- Houses a motor's speed controller on top of a drone's arm, dry in spray and rain.
- Datum: where the motor's axis meets the arm's. Distances run inboard along the arm; heights run up.
- The arm is a 35 mm tube. Supply leads rise through its 28 × 16 mm slot, centred 123 mm inboard.
- The controller hangs from a gasketed lid whose underside is at height 35. It is 28 mm wide, spans 68 to 137 mm inboard with its phase sockets and reaches down to height 20.5.
- The motor base has a 48.5 mm radius and its underside at height 22. Two M3 threads in it lie 42.5 mm inboard, 13 mm to each side. Its lead channel is 18 mm wide, with its floor at height 24.5.
- The motor's mount begins 38 mm inboard.
- A strap round the tube meets the sides 146.5 mm inboard, at height 22.5.
- 1,200 a year.

The case needs thin walls, threads on three faces and a flat sealing rim. I mill it from 6061 and anodise it; at this number that needs no tool.

It is as wide as the tube, 35 mm, and stands on the tube's crest. The pocket is 83 × 30 mm with 2.5 mm side walls and a 2 mm floor, which leaves 1 mm under the controller's lowest point. The rim ends at height 34.2, so the lid squeezes a 1 mm gasket by 0.2 mm.

The inboard end is a solid block 12 mm long, with room for a lid screw and the strap's two side threads. At the other end a tongue 4.5 mm thick fills the gap between tube and motor base, and is screwed up into the base.

The floor repeats the tube's slot, so one grommet can seal both. Above the tongue, an 18 mm slot in the 8 mm end wall lines up with the motor's lead channel and takes a rubber seal.

The part in FreeCAD (millimetres):

```python
"""Controller case."""

import math
import FreeCAD as App
import Part
from FreeCAD import Vector


def tan(degrees):
    return math.tan(math.radians(degrees))


PITCH = {3: 0.5, 4: 0.7, 5: 0.8}
CLEAR = {3: 3.4, 4: 4.5, 5: 5.5}  # clearance holes, ISO 273 medium
TAP_DEPTH = 7  # of blind M3 threads
MOTOR_R = 700
TUBE_D = 35
LEAD_SLOT_R, LEAD_SLOT = 577, (28, 16)  # under the controller
TABLE_Z = 22
BASE_FLOOR = 24.5
PHASE_SLOT = 18
CASE_FROM, CASE_TO, CASE_TOP, CASE_WALL, CASE_FLOOR, CASE_CORNER = -152, -49, 34.2, 2.5, 2, 3.5
CASE_POCKET = (-140, -57)
CASE_TONGUE_TO, CASE_SCREW = -38.5, (-42.5, 13)
LID_SCREWS = [(-146, 0), (-53, 13), (-53, -13)]
STRAP_X = -146.5
STRAP_SCREW_Z = 22.5


def tapped(size, depth, point, direction):
    """A blind tapped hole from a point along a direction: the thread, then three pitches of drilled hole and the drill's point."""
    core, floor = (size - PITCH[size]) / 2, depth + 3 * PITCH[size]
    thread = Part.makeCylinder(size / 2, depth, point, direction)
    drilled = Part.makeCylinder(core, floor - depth, point + direction * depth, direction)
    tip = Part.makeCone(core, 0, core / tan(59), point + direction * floor, direction)
    return thread.multiFuse([drilled, tip])


CASE_Z = TUBE_D / 2


def rounded_box(x_from, x_to, width, z, height, radius):
    """A box centred on y = 0, with its upright edges rounded."""
    box = Part.makeBox(x_to - x_from, width, height, Vector(x_from, -width / 2, z))
    return box.makeFillet(radius, [e for e in box.Edges if e.BoundBox.ZLength > height / 2])


def lead_slot():
    x, half, r = LEAD_SLOT_R - MOTOR_R, (LEAD_SLOT[0] - LEAD_SLOT[1]) / 2, LEAD_SLOT[1] / 2
    a, b = Vector(x - half, -r, 0), Vector(x + half, -r, 0)
    c, d = Vector(x + half, r, 0), Vector(x - half, r, 0)
    outline = Part.Wire([
        Part.LineSegment(a, b).toShape(),
        Part.Arc(b, Vector(x + half + r, 0, 0), c).toShape(),
        Part.LineSegment(c, d).toShape(),
        Part.Arc(d, Vector(x - half - r, 0, 0), a).toShape(),
    ])
    return Part.Face(outline).extrude(Vector(0, 0, TABLE_Z))


case = rounded_box(CASE_FROM, CASE_TO, TUBE_D, CASE_Z, CASE_TOP - CASE_Z, 0.5)
# the tongue goes under the motor's base
tongue = Part.makeBox(CASE_TONGUE_TO - CASE_TO + 1, TUBE_D, TABLE_Z - CASE_Z, Vector(CASE_TO - 1, -TUBE_D / 2, CASE_Z))
case = case.fuse(tongue).removeSplitter()

case = case.cut(rounded_box(CASE_POCKET[0], CASE_POCKET[1], TUBE_D - 2 * CASE_WALL, CASE_Z + CASE_FLOOR, CASE_TOP, CASE_CORNER))
case = case.cut(Part.makeBox(2 * (CASE_TO - CASE_POCKET[1]), PHASE_SLOT, CASE_TOP, Vector(CASE_POCKET[1], -PHASE_SLOT / 2, BASE_FLOOR)))

case = case.cut(lead_slot())
for s in (1, -1):
    case = case.cut(Part.makeCylinder(CLEAR[3] / 2, TABLE_Z, Vector(CASE_SCREW[0], s * CASE_SCREW[1], 0)))

for x, y in LID_SCREWS:
    case = case.cut(tapped(3, TAP_DEPTH, Vector(x, y, CASE_TOP), Vector(0, 0, -1)))
for s in (1, -1):
    case = case.cut(tapped(3, TAP_DEPTH, Vector(STRAP_X, s * TUBE_D / 2, STRAP_SCREW_Z), Vector(0, -s, 0)))

result = case.removeSplitter()
Part.show(result)
```
